Warm plastic sprues, 4 to 6 mm across, are held between two of these on a robot's gripper. It is the wearing part: a customer must be able to replace it by hand, without dismantling the jaw.

Datum: the finger's flat seat, at the middle hole.
- The seat is 8 mm wide. It runs 11.75 mm toward the tip; the other way, the gripper's housing begins at 12.7 mm when the jaws are closed.
- Three holes, 8.5 mm apart, go through the finger. Each is 3.9 mm wide for 1.5 mm, then 4.6 mm to the back.
- From tip upward, the holes are 5.7, 7.6 and 9.5 mm deep.
- Closed, the two opposing seats are parallel and 6 mm apart. The pads must not touch, yet each must reach within 1 mm of the middle.
- Pressing force is up to about 83 N at 8 bar, near the upper end.
- Air may carry oil; surroundings are 5 to 60 °C.
- Yearly need: 3,000.

Soft sprues and oily air point to NBR rubber, moulded in one piece with its fixings so that no glue is needed.

The cushion is 23 × 8 × 2.5 mm. With seats 6 mm apart, 2.5 mm brings each face to 0.5 mm from the middle and leaves 1 mm between the pads. Its long edges are rounded by 2 mm and its ends by 1 mm, so no sharp edge meets the sprue.

Three studs go through the finger. Each has a 4.5 mm barb that squeezes through the 3.9 mm throat and catches 0.3 mm all round behind it. The barb sits close to the cushion, on a short 3.3 mm neck that leaves room for the folded rubber. Beyond it, a plain 3.7 mm end slides freely through the throat and leads the barb in. The studs differ in length, about 5.5, 7.4 and 9.3 mm, because the finger tapers.

The barbs are undercut, so the mould parts along the studs' plane. The hollow in each stud's end, 1.3 mm wide and 2.5 mm deep, lies across that opening, so a core pin forms it and is drawn out along the stud.

The model, in FreeCAD:

```python
"""Pad. The origin is the jaw's pivot, not the brief's datum: that lies at x = -7.5, z = -26.25.

+x points from the seat into the finger, +z away from the finger's tip.
"""

import FreeCAD as App
import Part
from FreeCAD import Vector
from math import radians, sin, tan

JAW_T = 8
FINGER_L = 38
FINGER_FACE = 7.5               # the pad's seat, inboard of the pivot
TAIL_BACK, CREASE_Z = 6.8, 4
TIP_W = 5
PAD_L, PAD_T, PAD_EDGE_R, PAD_END_R = 23, 2.5, 2, 1
PAD_Z = -26.25                  # its middle
STUD_COUNT, STUD_PITCH = 3, 8.5
STUD_D, STUD_END_R = 3.7, 0.4   # the stud's plain end slides freely through its hole, and leads the barb in
STUD_SUNK = 0.2                 # under the finger's back
STUD_HOLLOW_D, STUD_HOLLOW_H = 1.3, 2.5
STUD_HOLE_D, STUD_HOLE_L = 3.9, 1.5                 # a short throat right under the pad's seat
NECK_D, NECK_ROOT = 3.3, 0.3    # too short to buckle; the room round it, 4.3 mm3, takes the folded barb's 2.9
BARB_D, BARB_LAND = 4.5, 0.25   # catches 0.3 all round behind the throat; about 8 N push it home
BARB_RAMP, BARB_BACK = 20, 60   # degrees to the axis; the back lets the rim snap out clear, then holds the pad on its seat


def back_x(z):
    """The finger's back at a height z."""
    tip_x = TIP_W - FINGER_FACE
    return tip_x + (TAIL_BACK - tip_x) * (z + FINGER_L) / (CREASE_Z + FINGER_L)


STUD_ZS = [PAD_Z + STUD_PITCH * (k - (STUD_COUNT - 1) / 2) for k in range(STUD_COUNT)]
THROAT_X = STUD_HOLE_L - FINGER_FACE


def stud_top_x(z):
    """Where the stud at a height z ends."""
    return back_x(z) - STUD_SUNK


def stud_profile(z):
    """Half the section of the stud at a height z: x and radius. The barb's back touches the far edge of the throat."""
    back, ramp, top_x = tan(radians(BARB_BACK)), tan(radians(BARB_RAMP)), stud_top_x(z)
    neck_x = THROAT_X - (STUD_HOLE_D - NECK_D) / 2 / back
    rim_x = THROAT_X + (BARB_D - STUD_HOLE_D) / 2 / back
    ramp_x = rim_x + BARB_LAND + (BARB_D - STUD_D) / 2 / ramp
    points = [(top_x - STUD_END_R, STUD_D / 2), (ramp_x, STUD_D / 2), (rim_x + BARB_LAND, BARB_D / 2), (rim_x, BARB_D / 2),
              (neck_x, NECK_D / 2), (NECK_ROOT - FINGER_FACE, NECK_D / 2), (-FINGER_FACE, NECK_D / 2 + NECK_ROOT),
              (-FINGER_FACE, 0), (top_x - STUD_HOLLOW_H, 0), (top_x - STUD_HOLLOW_H, STUD_HOLLOW_D / 2),
              (top_x, STUD_HOLLOW_D / 2), (top_x, STUD_D / 2 - STUD_END_R)]
    outline = Part.makePolygon([Vector(x, r, z) for x, r in points])
    inset = STUD_END_R * (1 - sin(radians(45)))
    rounding = Part.Arc(outline.Vertexes[-1].Point,
                        Vector(top_x - inset, STUD_D / 2 - inset, z),
                        outline.Vertexes[0].Point).toShape()
    return Part.Face(Part.Wire(outline.Edges + [rounding]))


# cushion, rounded along its sides and at its ends
pad = Part.makeBox(PAD_T, JAW_T, PAD_L, Vector(-FINGER_FACE - PAD_T, -JAW_T / 2, PAD_Z - PAD_L / 2))
sides = [e for e in pad.Edges
         if abs(e.CenterOfMass.z - PAD_Z) < 0.01 and abs(e.CenterOfMass.x + FINGER_FACE + PAD_T) < 0.01
         and abs(e.Length - PAD_L) < 0.01]
pad = pad.makeFillet(PAD_EDGE_R, sides)
ends = [e for e in pad.Edges
        if abs(e.CenterOfMass.z - PAD_Z) > PAD_L / 2 - 0.01 and e.CenterOfMass.x < -FINGER_FACE - 0.01]
pad = pad.makeFillet(PAD_END_R, ends)

# push-in studs: each has its barb close to the cushion, and reaches to the finger's back
studs = [stud_profile(z).revolve(Vector(0, 0, z), Vector(1, 0, 0), 360) for z in STUD_ZS]

result = pad.multiFuse(studs).removeSplitter()
Part.show(result)
```
